We need the piece through which the loaded chain enters a 2 t hoist from below. It must let the links in only untwisted, and it stops the bottom block when the hook is fully up. The overload clutch then lets the block press upward with as much as 31 kN.

The piece sits between two plates 42 mm apart. Two hardened 8 mm pins cross that gap, 52 mm from each other. The block must stop 13.5 mm below the pins' axes. Above that stop level 21 mm is free, and to the left an end cover begins 35 mm from the middle between the pins.

The chain has 8 mm wire and links 27 mm wide, alternately along and across the gap. As its four-pocket wheel turns, the chain wanders from 1.2 mm right to 3.2 mm left of the middle. Dust and oil are normal. 4,000 a year.

A cross-shaped hole does the sorting: a twisted link doesn't fit. One arm is 36 x 11 mm, the other 17 x 30. Across the wire and the link that leaves 3 mm of play. Along the chain's wandering it leaves 9 mm, of which 4.4 is used. The lower mouth has a 2.5 mm chamfer, so that links slide in and don't catch.

The block is 20 mm thick, 68 long and 41.6 wide, which leaves 0.4 mm between the plates. The pin holes lie in the middle of the solid ends, with 3.9 mm of steel on either side. They sit high, because the block pushes up and the steel below each pin carries the load: 9.4 mm there, 2.4 above. The pins shear at four places, 31,000 / (4 x 50.3) = 154 MPa.

I cut it by laser from 42CrMo4 plate with 1 mm to spare on each long side, and mill these two sides to the 41.6 mm. On plate this thick the laser's cut can be out by as much as the 0.4 mm gap, and its hard skin would blunt the drill. Then I drill the pin holes in a jig, and harden and temper it against the block's blows and the chain's rubbing.

The model, in OpenSCAD:

```openscad
// Chain entry. A cross-shaped way that lets the loaded fall in only untwisted; the chain runs along z.

$fn = 96;
eps = 0.01;

PLATE_IN = 21;
CROSS_PIN = 8;
BETWEEN = 2 * PLATE_IN - 0.4;  // width of what lies between the plates
ENTRY_L = 68;
ENTRY_T = 20;
ENTRY_LEAD = 2.5;
ENTRY_R = 3;
ENTRY_SLOTS = [[36, 11], [17, 30]];  // slots for the upright and the flat links
ENTRY_HOLES = [[26, 13.5], [-26, 13.5]];

function arc(c, r, from, to, steps = $fn / 4) =
    [for (i = [0 : steps]) let (a = from + (to - from) * i / steps) c + r * [cos(a), sin(a)]];

function reversed(v) = [for (i = [len(v) - 1 : -1 : 0]) v[i]];

// One quarter of the cross, its outline moved outwards by grow
function quarter(grow) =
    let (a = ENTRY_SLOTS[0] / 2, b = ENTRY_SLOTS[1] / 2, r = ENTRY_R)
    concat(
        arc([a[0] - r, a[1] - r], r + grow, 0, 90),
        arc([b[0] + r, a[1] + r], r - grow, 270, 180),
        arc([b[0] - r, b[1] - r], r + grow, 0, 90)
    );

function cross_outline(grow) =
    let (q = quarter(grow))
    concat(
        q,
        reversed([for (p = q) [-p[0], p[1]]]),
        [for (p = q) -p],
        reversed([for (p = q) [p[0], -p[1]]])
    );

// The way for the chain, widened at the bottom by the lead-in
module chain_way() {
    levels = [[-eps, ENTRY_LEAD + eps], [ENTRY_LEAD, 0], [ENTRY_T + eps, 0]];  // z, grow
    n = len(cross_outline(0));
    top = (len(levels) - 1) * n;
    polyhedron(
        points = [for (l = levels) for (p = cross_outline(l[1])) [p[0], p[1], l[0]]],
        faces = concat(
            [[for (i = [0 : n - 1]) i]],
            [for (k = [0 : len(levels) - 2]) for (i = [0 : n - 1])
                [k * n + i, (k + 1) * n + i, (k + 1) * n + (i + 1) % n]],
            [for (k = [0 : len(levels) - 2]) for (i = [0 : n - 1])
                [k * n + i, (k + 1) * n + (i + 1) % n, k * n + (i + 1) % n]],
            [[for (i = [n - 1 : -1 : 0]) top + i]]
        ),
        convexity = 6
    );
}

difference() {
    linear_extrude(ENTRY_T)
        offset(r = ENTRY_R) offset(delta = -ENTRY_R)
            square([ENTRY_L, BETWEEN], center = true);
    chain_way();
    rotate([90, 0, 0])
        for (p = ENTRY_HOLES)
            translate(p)
                cylinder(r = CROSS_PIN / 2 + 0.1, h = BETWEEN + 2 * eps, center = true);
}
```
